- Inside a hollow piston rod lies a second tube, and grease travels in the gap between them. This part shuts the inner tube's front end and sends the grease into the gap.
- Datum: rear face of the rod end, rearward positive. That face has a socket, 12 mm bore and 5 mm deep, with a 4 mm grease way at its centre.
- Inner tube: 41.15 mm bore, 44.45 mm outside, starting at 8.
- Outer tube: 50 mm bore as far as 5, then 47.6 mm.
- At the end of the inward stroke a soft button, 25.4 mm across, meets this part at 18, at up to 50 mm/s with 660 kg on the rod.
- It is held endwise between rod end and inner tube, and grease must not leak into the inner tube.
- 300 a year.

The button softens the blows and the part is all turning and drilling, so free-cutting steel from bar is right. It lives in grease; blackening is enough.

A nose of 11.92 mm, 4 mm long, centres the plug in the rod end's socket. Behind it an 8 mm flange rests between the rod end and the inner tube. At 44 mm it is slightly smaller than that tube, so the grease gap stays open all round.

Grease enters a 4 mm drilling in the nose, which ends in the plug's body. A single 3 mm hole leads from there out through the flange's rim. The rear 10 mm is a spigot, 0.3 mm smaller than the tube's bore, with a groove for an O-ring of 2 mm cord, squeezed 25%, which keeps the grease out of the inner tube. The spigot's flat end lies at 18 mm and is the face that the button strikes.

The model, in build123d:

```python
"""Tube plug. Shuts the grease tube, and turns the grease outward into the gap between the two tubes."""

import math
from build123d import *

BREAK = 0.3
LEAD_IN = 0.5
SLIP = 0.04
DRILL_ANGLE = 118
GLAND_DEPTH = 1.5
GLAND_W = 2.6
GREASE_WAY = 4
PLUG_NOSE_D, PLUG_NOSE_L, PLUG_FLANGE_L, PLUG_SPIGOT_L, PLUG_PLAY = 12, 4, 8, 10, 0.3
INNER_D = 44.45
INNER_WALL = 1.65
INNER_HOLE_D = 3
INNER_BORE = INNER_D - 2 * INNER_WALL


def chamfered(profile, inside=False):
    """(x, diameter) along a turned profile, front to rear; a third number chamfers that corner."""
    out = 2 if inside else -2
    padded = [(profile[0][0], profile[0][1] + out), *profile, (profile[-1][0], profile[-1][1] + out)]
    points = []
    for before, (x, d, *chamfer), after in zip(padded, padded[1:], padded[2:]):
        for near in (before, after) if chamfer else ():
            along = chamfer[0] / math.hypot(near[0] - x, (near[1] - d) / 2)
            points.append((x + (near[0] - x) * along, d + (near[1] - d) * along))
        if not chamfer:
            points.append((x, d))
    return points


def half_section(outside=None, inside=None):
    """What lies between two turned profiles, or between one of them and the axis."""
    upper = chamfered(outside) if outside else chamfered(inside, True)
    lower = chamfered(inside, True) if outside and inside else [(upper[0][0], 0), (upper[-1][0], 0)]
    with BuildSketch(Plane.XY, mode=Mode.PRIVATE) as section:
        Polygon(*[(x, d / 2) for x, d in lower + upper[::-1]], align=None)
    return section.sketch


def band(start, length, d, chamfer=0):
    """A plain length of a turned profile."""
    return [(start, d, chamfer), (start + length, d, chamfer)] if chamfer else [(start, d), (start + length, d)]


def groove(start, width, root, crest):
    """The section of a turned groove or thread relief."""
    return half_section(band(start, width, max(root, crest)), band(start, width, min(root, crest)))


def front_face(x, places):
    return Locations(*[Plane((x, y, z), z_dir=(-1, 0, 0)).location for y, z in places])


class BlindHole(BasePartObject):
    """A drilled hole with its point, opened to a tapped or reamed size for part of its depth."""

    def __init__(self, drill, drill_depth, size=None, depth=None):
        point = drill / 2 / math.tan(math.radians(DRILL_ANGLE / 2))
        mouth = [(size / 2, 0), (size / 2, -depth), (drill / 2, -depth)] if size else [(drill / 2, 0)]
        corners = [(0, 0), *mouth, (drill / 2, -drill_depth), (0, -drill_depth - point)]
        section = Face(Wire.make_polygon([(r, 0, z) for r, z in corners]))
        super().__init__(Solid.revolve(section, 360, Axis.Z), mode=Mode.SUBTRACT)


PLUG_D = INNER_BORE - PLUG_PLAY
PLUG_FLANGE_D = 44
PLUG_FRONT = [(-PLUG_NOSE_L, PLUG_NOSE_D - 2 * SLIP, LEAD_IN), (0, PLUG_NOSE_D - 2 * SLIP), (0, PLUG_FLANGE_D, LEAD_IN)]
PLUG_REAR = [(PLUG_FLANGE_L, PLUG_FLANGE_D, BREAK), (PLUG_FLANGE_L, PLUG_D), (PLUG_FLANGE_L + PLUG_SPIGOT_L, PLUG_D, LEAD_IN)]
PLUG_GLAND_AT, PLUG_GLAND_D = PLUG_FLANGE_L + (PLUG_SPIGOT_L - GLAND_W) / 2, INNER_BORE - 2 * GLAND_DEPTH

with BuildPart() as plug:
    revolve(half_section(PLUG_FRONT + PLUG_REAR), Axis.X)
    revolve(groove(PLUG_GLAND_AT, GLAND_W, PLUG_GLAND_D, INNER_BORE), Axis.X, mode=Mode.SUBTRACT)
    with front_face(-PLUG_NOSE_L, [(0, 0)]):
        BlindHole(GREASE_WAY, PLUG_NOSE_L + PLUG_FLANGE_L)
    with Locations((PLUG_FLANGE_L / 2, 0, PLUG_FLANGE_D / 2)):
        BlindHole(INNER_HOLE_D, PLUG_FLANGE_D / 2)

result = plug.part
```
